The lift carriage of a robot is hidden by a hood: a bent metal panel across the middle and a closed shell at each side. This is the front right shell. Take forward distances from its joint with the rear shell, sideways ones from the robot's middle, heights from the floor.

- Panel: 2 mm sheet, edge 237.5 mm from the middle. Its outer line is level at 425 mm up to 132 forward, slopes down to 285 mm at 222 forward, and ends level at 276. The bends have radii of 45 and 40 mm. Panel and shell should become one piece.
- Carriage plate: outer face 251 mm from the middle, M4 threads 80 forward at heights 320 and 375. Screw heads on it reach 259 mm.
- The base cover below rises to 195 mm; leave 40 mm for fingers.
- Knocks by hand only. Removable with a hex key.
- Ten a year.

The shell must follow the panel's bent line and close it with a rounded end, a double curve that sheet cannot take. Ten a year do not pay for a mould, so it is printed in PETG and painted with the panel.

A ledge, 12 mm wide and 3 mm thick, runs under the panel's edge, set in by the sheet's 2 mm. The panel is bonded to it and lies flush, with a 1 mm seam.

The side stands 290 mm from the middle, which clears the screw heads and leaves room for a 26 mm edge radius. Two 16 mm bosses reach inward to the carriage plate, so the long screws press on solid plastic, not on a 3 mm wall. The heads sink 5 mm into 8.5 mm recesses.

The lower edge is at 240 mm in front, 45 mm over the base cover, and steps up to 275 mm behind.

The model, in build123d:

```python
"""Hood front right.

x counts from the robot's middle, z from the floor with the lift down.
y counts to the rear, and the joint with the rear shell lies at y = 150: a place 80 forward of it has y = 70.
"""

import functools
import math
from build123d import *

PX = (1, 0, 0)
NX = (-1, 0, 0)
CUT = Mode.SUBTRACT
CLEAR = {3: 3.4, 4: 4.5, 5: 5.5, 6: 6.6, 8: 9, 10: 11, 12: 13.5}
SEAM = 1
WALL = 3
BASE_L = 1140
PANEL_T = 2
RAIL_Y = 150
HOOD_HALF, HOOD_SEAM_X, HOOD_EDGE, HOOD_TOP, HOOD_SKIRT, HOOD_LOW = 290, 238, 26, 425, 275, 240
HOOD_LINE = [(-126, 285), (-72, 285), (18, HOOD_TOP), (425, HOOD_TOP), (425, HOOD_SKIRT)]
HOOD_RADII = (40, 45, 40)
HOOD_LEDGE = 12
HOOD_SCREWS = {-1: [(70, 375), (70, 320)], 1: [(275, 375), (275, 320)]}
CHEEK_X, CHEEK_T = 231, 20


def aim(at, way):
    """The place of a screw or hole that goes in at a point, along way."""
    return Plane(origin=at, z_dir=-Vector(way)).location


def rod(d, spots, way, length, mode=Mode.ADD):
    with Locations(*[aim(s, way) for s in spots]):
        Cylinder(d / 2, length, align=(Align.CENTER, Align.CENTER, Align.MAX), mode=mode)


def drill(d, spots, way, depth):
    rod(d, spots, way, depth, CUT)


def block(xs, ys, zs, mode=Mode.ADD):
    with Locations((min(xs), min(ys), min(zs))):
        Box(abs(xs[1] - xs[0]), abs(ys[1] - ys[0]), abs(zs[1] - zs[0]), align=Align.MIN, mode=mode)


def outline(points, r=0):
    """A polygon with rounded corners; a third number in a point is that corner's own radius."""
    with BuildSketch() as s:
        Polygon(*[p[:2] for p in points], align=None)
        for p in points:
            if radius := (p[2] if len(p) > 2 else r):
                fillet(s.vertices().sort_by_distance((*p[:2], 0))[0], radius)
    return s.sketch


def window(xs, ys, r=0):
    return outline([(xs[0], ys[0]), (xs[1], ys[0]), (xs[1], ys[1]), (xs[0], ys[1])], r)


def pad(sketch, plane, span, mode=Mode.ADD):
    """Extrudes a sketch over a span along the plane's normal."""
    extrude(plane.offset(min(span)) * sketch, abs(span[1] - span[0]), dir=plane.z_dir, mode=mode)


def hood_section(depth):
    """All that lies so far under the hood's outer line, seen from the side."""
    (y0, z0), (y1, _), (y2, z2), (y3, _), _ = HOOD_LINE
    shift = depth * math.tan(math.atan2(z2 - z0, y2 - y1) / 2)
    return outline([(y0 - 30, z0 - depth), (y1 + shift, z0 - depth, HOOD_RADII[0] + depth), (y2 + shift, z2 - depth, HOOD_RADII[1] - depth), (y3 - depth, z2 - depth, HOOD_RADII[2] - depth), (y3 - depth, 200), (y0 - 30, 200)])


@functools.cache
def hood_body(depth):
    with BuildPart() as p:
        pad(hood_section(depth), Plane.YZ, (0, HOOD_HALF - depth))
        fillet([e for e in p.faces().sort_by(Axis.X)[-1].edges() if e.center().Z > 201 and e.center().Y > HOOD_LINE[0][0] - 29], HOOD_EDGE - depth)
    return p.part


def hood_half(end):
    """The side view of the hood's front (-1) or rear (1) half."""
    y, high = RAIL_Y + end * SEAM / 2, HOOD_TOP + 5
    if end > 0:
        return window((y, HOOD_LINE[-1][0] + 5), (HOOD_SKIRT, high))
    return outline([(HOOD_LINE[0][0], HOOD_LOW), (-10, HOOD_LOW, 20), (30, HOOD_SKIRT, 20), (y, HOOD_SKIRT), (y, high), (HOOD_LINE[0][0], high)])


end = -1

inner, screws = HOOD_SEAM_X + SEAM / 2, HOOD_SCREWS[end]
outer, room = hood_body(0), hood_body(WALL)
with BuildPart() as ledge:
    pad(hood_section(PANEL_T), Plane.YZ, (inner - HOOD_LEDGE, inner + 5))
    pad(hood_section(PANEL_T + WALL), Plane.YZ, (inner - HOOD_LEDGE, inner + 5), CUT)
with BuildPart() as p:
    add(outer)
    add(room, mode=CUT)
    block((0, inner), (-BASE_L, BASE_L), (0, 2 * HOOD_TOP), CUT)
    add(ledge.part)
    pad(hood_half(end), Plane.YZ, (0, HOOD_HALF), Mode.INTERSECT)
    seats = [(CHEEK_X + CHEEK_T, y, z) for y, z in screws]
    rod(16, seats, PX, HOOD_HALF - 1 - CHEEK_X - CHEEK_T)
    drill(CLEAR[4], seats, PX, HOOD_HALF)
    drill(8.5, [(HOOD_HALF, y, z) for y, z in screws], NX, 5)

result = p.part
```
